A hook that holds a wheelchair's backrest has to slide in and out of a hollow clamp arm and lock by hand. This part is the sliding member. Distances run along the arm from its pivot.

- The arm's inside is 21 x 26 mm with 1 mm corner radii. It is blocked up to 30 mm and open at 128 mm.
- One 26 mm wall has a lengthwise slot, 6.4 mm wide, for the M6 stud of a clamping lever. The stud's centre travels from 41 to 102 mm and reaches 14 mm inside the wall.
- On the opposite wall, screw heads stand 1.65 mm high at 56 and 100 mm.
- The hook's back sits at 190 mm when fully out. It has two 5.5 mm holes, 12 mm apart across the 26 mm direction, and its screws reach 12 mm beyond that face.
- The chair pulls the hook with up to 170 N.
- 400 a year.

The lever pulls the bar against the slotted wall, and friction there holds the hook. The bar must therefore clear the screw heads opposite. At 19 mm thick in a 21 mm space it leaves 2 mm, enough for heads of 1.65 mm. The other way it is 25 mm in 26 mm, and 2 mm corner radii clear those of the arm.

It runs from 92 to 190 mm with the hook out, so 36 mm stays inside the arm. With the hook in, it stops 1 mm short of the blockage.

Aluminium flat bar of 25 x 20 mm has sharp edges, which would foul the arm's corners. It is milled to 19 mm thick and its four long edges are rounded to 2 mm; then it needs only sawing to 98 mm, drilling and tapping. One M6 thread goes through it 10 mm from the inner end for the lever, and two M5 threads, 14 mm deep, take the hook. Black anodising gives a hard sliding surface.

The part in OpenSCAD (millimetres):

```openscad
// Slider.

$fn = 96;

SIDES = [1, -1];
SLIDER = 19;
SLIDER_DEEP = 25;
SLIDER_START = 92;
SLIDER_END = 190;
LEVER_AT = 102;
HOOK_SCREWS = 6;
CORNER = 2;

LEVER_THREAD = 6;
HOOK_THREAD = 5;
HOOK_PITCH = 0.8;
HOOK_DEPTH = 14;

eps = 0.01;

// A blind thread has three pitches of drilled hole under it.
module blind_tapped(m, pitch, depth) {
    translate([0, 0, -eps]) {
        cylinder(d = m, h = depth + eps);
        cylinder(d = m - pitch, h = depth + 3 * pitch + eps);
    }
}

module centred(wide, deep, r) {
    offset(r = r)
        square([wide - 2 * r, deep - 2 * r], center = true);
}

// Extrudes a front outline (x, z) from y0 to y1.
module lengthwise(y0, y1) {
    translate([0, y1, 0])
        rotate([90, 0, 0])
            linear_extrude(height = y1 - y0)
                children();
}

module slider_holes() {
    translate([0, LEVER_AT, 0])
        rotate([0, 90, 0])
            cylinder(d = LEVER_THREAD, h = SLIDER + 2 * eps, center = true);

    for (s = SIDES)
        translate([0, SLIDER_END, s * HOOK_SCREWS])
            rotate([90, 0, 0])
                blind_tapped(HOOK_THREAD, HOOK_PITCH, HOOK_DEPTH);
}

difference() {
    lengthwise(SLIDER_START, SLIDER_END)
        centred(SLIDER, SLIDER_DEEP, CORNER);
    slider_holes();
}
```
